Job: hold the neck of a gramophone's pickup while the case is carried, and let it go when the user lifts it by hand.

- The neck is a nickel-plated tube, 16 mm in diameter. The clip grips it at the crown of a bend, which has a radius of 32 mm at the tube's middle line and lies parallel to the seat, its outer side to the case wall.
- It rests on a rubber post, 8 mm thick and 13 mm high, which stands on this part's foot. The post's M3 stud passes through the foot into a flat seat 16 mm wide.
- The case wall is 16.5 mm from the tube's centre, parallel to the tube.
- The neck's own weight pulls at this point with about 3.5 N when the case is upside down. Hold at least 10 N, for jolts.
- The user must be able to free the neck with 25 N or less here, several times a day, without scratching it.

3,000 pieces a year.

The tube has to snap in and out for years, so the clip is one piece of hard spring steel strip, 0.9 x 10 mm, bent to a U with a vee in each leg.

The vees centre on the tube, 21 mm above the foot's upper face, and are formed about 0.3 mm into it. The tube is thus pressed from both sides and does not rattle. Above them the legs close to a mouth of 14.2 mm, so each must spread 0.9 mm to pass the 16 mm tube. The leg inside the tube's bend must spread 0.5 mm more, since the tube curves toward its edges by 24 - √(24² - 5²) mm. A leg about 25 mm long has a stiffness of 3EI/L³ = 24 N/mm, which the round bend at its root lowers to about 20 N/mm. At the mouth the inner leg sees 28 N and, at its root, some 520 MPa, which soft sheet would not survive.

The pull peaks just before the mouth, where the legs are spread 1.82 mm in all and slope 12° to the pull. It is 20 x 1.82 x tan(12° + friction angle), or 12 to 20 N for a friction of 0.1 to 0.3. That lies between the 10 N that the clip must hold and the 25 N that the user may need. It is an estimate, still to be tested. The strip is 0.9 mm thick for this reason: one of 0.8 mm is only 0.7 times as stiff and could let go at 8 N, 2 N short of the hold.

The lips flare outward to guide the tube in. The foot has one 3.2 mm hole for the stud. The legs are set out at their roots and lean in by 5°, so that the round bends leave a flat of just over 8 mm for the post. The strip is stamped, formed on a multi-slide, tumbled until its edges are rounded by about 0.2 mm, as the inner leg rubs on them and would scratch the nickel, and blackened.

The model, in CadQuery:

```python
"""Clip."""

from math import cos, radians, tan
import cadquery as cq

CLEAR_3 = 3.2
CLIP_T = 0.9  # 0.8 could let the neck go at 8 N, and it must hold 10 N
CLIP_W = 10
BUFFER_H = 13
NECK_D = 16
CLIP_H = CLIP_T + BUFFER_H + NECK_D / 2


def ribbon(plane, points, radius, t):
    """The section of a bent sheet, from its middle line."""
    section = cq.Workplane(plane)
    middle = [cq.Vector(x, y) for x, y in points]
    # up one side of the sheet and back along the other
    for path in (middle, middle[::-1]):
        runs = [(b - a).normalized() for a, b in zip(path, path[1:])]
        sides = [cq.Vector(-run.y, run.x) * (t / 2) for run in runs]
        start = path[0] + sides[0]
        if path is middle:
            section = section.moveTo(start.x, start.y)
        else:
            section = section.lineTo(start.x, start.y)
        for i, corner in enumerate(path[1:-1]):
            setback = radius * tan(runs[i].getAngle(runs[i + 1]) / 2)
            a = corner - runs[i] * setback + sides[i]
            b = corner + runs[i + 1] * setback + sides[i + 1]
            section = section.lineTo(a.x, a.y).tangentArcPoint((b.x, b.y), relative=False)
        end = path[-1] + sides[-1]
        section = section.lineTo(end.x, end.y)
    return section.close()


def bent(plane, points, radius, t, width):
    return ribbon(plane, points, radius, t).extrude(width / 2, both=True)


def vee_legs(d, t, width, height, foot, waist):
    """A spring clip that grips a round in two vees; each leg is drawn 0.3 into it."""
    belly = (d / 2 - 0.3 + t / 2) / cos(radians(25))
    rise = (belly - waist) / tan(radians(25))
    leg = [(foot, t / 2), (waist, height - rise), (belly, height), (waist, height + rise), (waist + 3, height + rise + 5)]
    return bent("XZ", [(-x, z) for x, z in leg[::-1]] + leg, 4.5 * t, t, width)


# the legs start 8.5 out, so that the post stands on the flat between their bends
clip = vee_legs(NECK_D, CLIP_T, CLIP_W, CLIP_H, 8.5, 7)
clip = clip.cut(cq.Workplane("XY").circle(CLEAR_3 / 2).extrude(CLIP_T))

result = clip
```
